- Closes the lower end of the cylinder in a hydraulic workshop press, guides its ram and stops it at full stroke.
- Heights are from the barrel's lower end face.
- Barrel: 63 mm bore, with an M66 x 1.5 thread in its first 22 mm. Relief and lead-in end at 29 mm.
- Ram: chromed rod, 47.88 mm across. Its piston must stop 41 mm up.
- Rod wiper: 48 x 54 x 4 mm, with a lip that reaches 2.5 mm below its body.
- A ring nut, M80 x 2 with a 77.8 mm core, is later passed over this end and screwed onto the barrel.
- The space under the piston holds air, which must breathe through felt plugs, 6.3 mm across and 4 mm long.
- Worst load: 209 kN downward, if the user pumps on at full stroke.
- Damp, dusty, unheated rooms.
- 1,500 a year.

The part is a bearing and an end stop in one. Ductile iron suits both: its graphite helps the chromed rod slide, and it is strong enough for the stop. It is turned from hollow cast bar, with bore, pilot and thread cut in one chucking so that they run true.

At the stop, 209 kN on the 944 mm² end face gives 221 MPa. The 19 mm thread, less its two vents, sees 209,000 / ((π × 65 − 12) × 19 / 2) = 114 MPa in shear.

The 48 mm bore leaves the rod 0.12 mm of play, and a groove in it holds grease. The wiper's groove opens into a 51 mm mouth, which gives the lip room.

The flange is 76 mm across, so the ring nut passes over it. Two 6 mm holes serve the pin spanner first and then take the felt plugs. They continue as channels through thread and pilot, so air reaches the piston. The flange is 4 mm thick, as long as a plug.

The model, in CadQuery:

```python
"""Guide."""

import cadquery as cq

EDGE_BREAK = 0.3  # on cut edges that a hand meets, where the piece is not tumbled
BORE = 63
GUIDE_THREAD = 66
GUIDE_THREAD_L = 22
GUIDE_L = 41
FLANGE_D, FLANGE_T, VENT_D, VENT_R, GREASE_D, GREASE_Z = 76, 4, 6, 32.5, 50, (19, 22)
RAM_D = 48
WIPER_D, WIPER_W, WIPER_Z, WIPER_MOUTH = 54, 4, 1 - FLANGE_T, 51


def rod(d, z0, z1):
    return cq.Workplane("XY", origin=(0, 0, z0)).circle(d / 2).extrude(z1 - z0)


thread = rod(GUIDE_THREAD, 3, GUIDE_THREAD_L).faces(">Z").edges().chamfer(1)  # M66 x 1.5

guide = (
    rod(FLANGE_D, -FLANGE_T, 0)
    .union(rod(BORE - 0.1, 0, GUIDE_L))
    .cut(rod(RAM_D, -FLANGE_T, GUIDE_L))
    .faces(">Z").edges().chamfer(1)
    .union(thread.cut(rod(RAM_D, 3, GUIDE_THREAD_L)))
    .cut(rod(WIPER_D, WIPER_Z, WIPER_Z + WIPER_W))
    .cut(rod(WIPER_MOUTH, -FLANGE_T, WIPER_Z))
    .faces("<Z").edges().chamfer(EDGE_BREAK)
    .cut(rod(GREASE_D, *GREASE_Z))  # packed with grease
)

# spanner holes, which then take the barrel's vent filters
vents = (
    cq.Workplane("XY", origin=(0, 0, -FLANGE_T))
    .polarArray(VENT_R, 0, 360, 2)
    .circle(VENT_D / 2)
    .extrude(FLANGE_T + GUIDE_L)
)

result = guide.cut(vents)
```
